- Joins the fixed end of a welded metal bellows to an aluminium vacuum housing, and can be unscrewed again.
- Datum: the floor of the housing's well, on the stem's axis; depths run from this floor out of the well.
- Housing: a well 49 × 49 mm, corner radius 5.5. Four M4 threads at (±19, ±19), 11 mm deep. Stem opening 23.5 mm.
- Bellows: stainless, 24 mm inside, 44 outside, sheet 0.1 mm. It starts at a depth of 9 mm and is welded at its outer edge.
- A 22 mm stem slides through without touching.
- The next part lies at a depth of 11 mm; screw heads must stay clear of it.
- Vacuum inside, air outside, 120 °C. Leak below 1e-9 mbar l/s.
- 400 a year.

The bellows is stainless and has to be welded on, so the flange is 316L. It is turned, and its square sides are milled.

The plate is 48 × 48 × 6 mm. An M4 head adds 4 mm, which ends 1 mm short of the next part. At (±19, ±19) the heads also clear the 44 mm weld lip by 1.4 mm, so a key reaches them past the bellows.

Welding 0.1 mm sheet to a thick plate would draw the heat away. The bellows therefore meets a lip only 1 mm thick, set off by a neck of 38 mm diameter and 2 mm length.

The joint is sealed by a 30 × 2.5 mm O-ring in a groove 1.9 deep, squeezed 24%. It fits between the bore and the screws, so the screw holes stay on the air side. The 24 mm bore leaves 1 mm round the stem.

The model, in build123d:

```python
"""Bellows flange."""

from build123d import *

GROOVE_W = 3.2
GROOVE_DEEP = 1.9
BELLOWS_ID = 24
BELLOWS_OD = 44
FLANGE, FLANGE_T, NECK_D, NECK_H, LIP_T = (48, 48, 5), 6, 38, 2, 1
FLANGE_RING_ID = 30
FLANGE_SCREWS = [(x, y) for x in (-19, 19) for y in (-19, 19)]  # M4
BORE = 55
CLEAR = {3: 3.4, 4: 4.5, 5: 5.5, 6: 6.6, 8: 9}
UP, DOWN = (Align.CENTER, Align.CENTER, Align.MIN), (Align.CENTER, Align.CENTER, Align.MAX)


def on_z(z, points):
    return [(x, y, z) for x, y in points]


def holes(points, along, d, depth):
    with Locations(*[Plane(origin=p, z_dir=along) for p in points]):
        Cylinder(d / 2, depth, align=UP, mode=Mode.SUBTRACT)


def turned(profile):
    """A round piece from its (diameter, z) outline."""
    with BuildPart() as piece:
        with BuildSketch(Plane.XZ):
            Polygon(*[(d / 2, z) for d, z in profile], align=None)
        revolve(axis=Axis.Z)
    return piece.part


def ring(inner, outer, height, z=0):
    return turned([(inner, z), (outer, z), (outer, z + height), (inner, z + height)])


def groove(root, start, width):
    add(ring(root, 2 * BORE, width, start), mode=Mode.SUBTRACT)


SINK = (0, 0, -1)

height = FLANGE_T + NECK_H + LIP_T
with BuildPart() as flange:
    with BuildSketch():
        RectangleRounded(*FLANGE)
    extrude(amount=-FLANGE_T)
    Cylinder(BELLOWS_OD / 2, height, align=DOWN)
    groove(NECK_D, -FLANGE_T - NECK_H, NECK_H)
    holes([(0, 0, 0)], SINK, BELLOWS_ID, height)
    add(ring(FLANGE_RING_ID, FLANGE_RING_ID + 2 * GROOVE_W, GROOVE_DEEP, -GROOVE_DEEP), mode=Mode.SUBTRACT)
    holes(on_z(0, FLANGE_SCREWS), SINK, CLEAR[4], FLANGE_T)

result = flange.part
```
